This ring joins an earmuff's ABS shell to its removable cushion and carries the cup's pivots. Its datum is the middle of its head-side rim, an oval of about 100 x 78 mm. The shell's wall, 3.5 mm thick with a groove 1 mm deep along its middle, meets it in a plane 11.2 mm behind the datum, tipped 5 degrees so that the ring is thinner at the top.

The cushion's plate is 96.5 x 74.5 mm with a 68 x 46 mm opening, 1.75 mm thick at its edges, and its back lies 3.5 mm behind the datum. A gasket 3 mm wide and 2 mm thick, centred on a 77.4 x 55.4 mm oval, must be squeezed by a quarter and pushes back with 13 N. The cushion comes off by hand. Split studs of 4.8 mm, with heads 6.1 mm wide and 1.6 mm long, enter both long sides 7 mm behind the datum. The ear needs 55 x 35 mm; no air may leak in. 300,000 a year.

I mould the ring in ABS so that it welds to the shell; a tongue with a melting ridge fits the shell's groove. A flat seat reaches inward to an opening of 65 x 43 mm, between an outer and an inner lip that centre the cushion's plate. The gasket's groove is 1.5 mm deep, so the plate closes it to three quarters.

Four hooks, 5 mm long, stand on the inner lip at the ends of the oval's axes and catch the plate by about 0.8 mm. Slots free a sprung finger at each. The holding faces slope at 40 degrees, so a pull cams the hooks open.

The studs enter 5 mm sockets and snap behind the 3.5 mm wall. Bosses shut the rooms for their heads off from the air in the cup, and these rooms open into the seat outside the gasket, so the pivots do not leak. The sockets need two side cores, one from each side.

CAD program (CadQuery, mm):

```python
"""Spacer ring."""

from math import cos, radians, sin, tan
import cadquery as cq

play = 0.2
catch, split_w, nose_l = 0.4, 1.6, 1.6  # catch of a stud's head, slot at the free end of a hook's finger, length of a stud's head
cup_a = 50
oval_angle = 55
cup_b, wall = 39, 3.5
film = 0.25
carrier_t = 1.5
spacer_h, wedge_angle, rim_in = 11.2, 5, 0.4
carrier_z, seat_t, outer_lip, inner_lip, ear_inset, cut_play = 2, 3.5, 1.45, 16.3, 17.5, 0.3
hook, hook_w, hook_angle, finger_l = 1.1, 5, 40, 14
gasket_inset = 11.3
gasket_w = 3
gasket_room = 1.5
weld_w, weld_h, weld_melt = 1.1, 1, 0.3
pivot_z, socket_d, boss_w, boss_l = 7, 5, 9.4, 7
seat_z = carrier_z + carrier_t
seat_back = seat_z + seat_t
dome_rows = [(0, 50.4, 50, 39), (5, 49.2, 48, 38.2), (10, 45.8, 45.3, 36.3), (15, 38.5, 42, 33),
             (20, 28, 37.5, 28), (24, 18, 33, 22.5), (28, 7, 27.5, 16)]


def polar(radius, angle):
    return radius * cos(radians(angle)), radius * sin(radians(angle))


seam = cq.Location((0, 0, spacer_h), (0, 1, 0), wedge_angle)
rim = cq.Plane(origin=(0, cup_b, 0), xDir=(0, -1, 0), normal=(-1, 0, 0))  # sections of oval rings: x inward, y away from the head


def oval_radii(a, b):
    """End and side radius of a four-arc oval with half axes a and b."""
    c, s = polar(1, oval_angle)
    apart = (a - b) / (c + s - 1)
    return a - apart * c, b + apart * s


def oval(a, b):
    end_r = oval_radii(a, b)[0]
    dx, y = polar(end_r, oval_angle)
    x = a - end_r + dx
    return (
        cq.Workplane("XY")
        .moveTo(x, y)
        .threePointArc((0, b), (-x, y))
        .threePointArc((-a, 0), (-x, -y))
        .threePointArc((0, -b), (x, -y))
        .threePointArc((a, 0), (x, y))
        .close()
    )


cup_oval = oval(cup_a, cup_b)


def weld_tongue(gap, melt):
    """The tongue on the seam, wider by gap at each flank, under an energy director that melts down by melt."""
    _, low, high, wide = dome_rows[0]
    return (
        cq.Workplane(rim)
        .center(wall / 2, 0)
        .polyline([(-weld_w / 2 - gap, -0.3), (weld_w / 2 + gap, -0.3), (0.25 + gap, weld_h),
                   (0, weld_h + melt), (-0.25 - gap, weld_h)])
        .close()
        .sweep(oval((high + low) / 2, wide))
        .translate(((high - low) / 2, 0, 0))
    )


def round_the_opening(length, end, *corners):
    """A section, repeated at four places on the seat's inner lip, as far as end beyond the middle of a hook."""
    ring = cq.Workplane(rim).center(inner_lip, 0).polyline(corners).close().sweep(cup_oval)
    place = (
        cq.Workplane("XY", origin=(0, 0, -1))
        .moveTo(cup_a / 2, end - length / 2)
        .rect(cup_a, length)
        .extrude(spacer_h, taper=-0.6)
        .val()
    )
    places = cq.Workplane("XY").polarArray(finger_l, 0, 360, 4).eachpoint(lambda loc: place.moved(loc), True)
    return ring.intersect(places)


def hook_windows():
    """The slots in the seat that free a sprung finger at each hook, and give the hook a sloped holding face, which lets go when a hand pulls the cushion off."""
    end, back, slope = hook_w / 2 + split_w, seat_back + 1, tan(radians(hook_angle))
    face = [(x, carrier_z - film + (x + cut_play) * slope) for x in (-hook - 0.3, 0.02)]
    along = round_the_opening(finger_l + split_w, end, *face, (0.08, back), (-hook - 0.5, back))
    return along.union(round_the_opening(split_w, end, (-0.5, -0.5), (2, -0.5), (2.2, back), (-0.6, back)))


def stud_pockets():
    """The rooms for the heads of the studs; they open into the seat, outside the gasket."""
    r = socket_d / 2 + catch + play
    depth = nose_l + 2 * play + 0.15
    return (
        cq.Workplane("XY", origin=(0, 0, seat_z - 1))
        .moveTo(0, cup_b - wall + 0.1 - depth / 2)
        .rect(2 * r + 0.1, depth)
        .extrude(pivot_z + r - seat_z + 1, taper=0.6)
        .faces(">Z")
        .edges("|Y")
        .fillet(socket_d / 2)
        .mirror("XZ", union=True)
    )


top, gland = 2 * spacer_h, gasket_w / 2 + cut_play
gland_top = gland - gasket_room / tan(radians(87))

# wall, and the seat between two lips
profile = [
    (rim_in, 0), (rim_in + 0.5, 0), (outer_lip - 0.05, 0.6), (outer_lip, seat_z),
    # groove for the gasket
    (gasket_inset - gland, seat_z), (gasket_inset - gland_top, seat_z + gasket_room),
    (gasket_inset + gland_top, seat_z + gasket_room), (gasket_inset + gland, seat_z),
    (inner_lip - 0.05, seat_z), (inner_lip, 0), (ear_inset - 0.15, 0), (ear_inset, seat_back),
    (wall + 0.15, seat_back), (wall - 0.2, top), (-rim_in, top),
]
section = cq.Sketch().polygon(profile + profile[:1])
for corner in ((wall, seat_back), (ear_inset, 0), (ear_inset, seat_back)):
    section = section.reset().vertices(cq.selectors.NearestToPointSelector((*corner, 0))).fillet(0.6)
section = section.reset()

spacer = cq.Workplane(rim).placeSketch(section).sweep(cup_oval)

# hooks for the carrier
spacer = spacer.union(
    round_the_opening(hook_w, hook_w / 2 - 0.2, (0.3, 0), (0, 0), (-hook, hook), (-hook, seat_z - 1), (0.3, seat_z - 1))
)
spacer = spacer.cut(hook_windows())

# bosses that shut the sockets off from the air in the cup
boss_y = cup_b - boss_l + 3
boss = cq.Sketch().push([(0, -boss_y), (0, boss_y)]).rect(boss_w, 6).reset().vertices().fillet(1).reset()
spacer = spacer.union(
    cq.Workplane("XY", origin=(0, 0, seat_z + 0.5)).placeSketch(boss).extrude(spacer_h, taper=1)
)

# the wedge: everything above the seam goes
spacer = spacer.cut(cq.Workplane(cq.Plane(seam)).rect(4 * cup_a, 4 * cup_a).extrude(2 * top))
spacer = spacer.union(cq.Workplane(obj=weld_tongue(0, weld_melt).val().moved(seam)))
spacer = spacer.cut(stud_pockets())

# sockets for the studs
for y in (cup_b, -cup_b):
    spacer = spacer.cut(
        cq.Workplane("XZ", origin=(0, y, pivot_z)).circle(socket_d / 2).extrude(wall + play, both=True)
    )

result = spacer
```
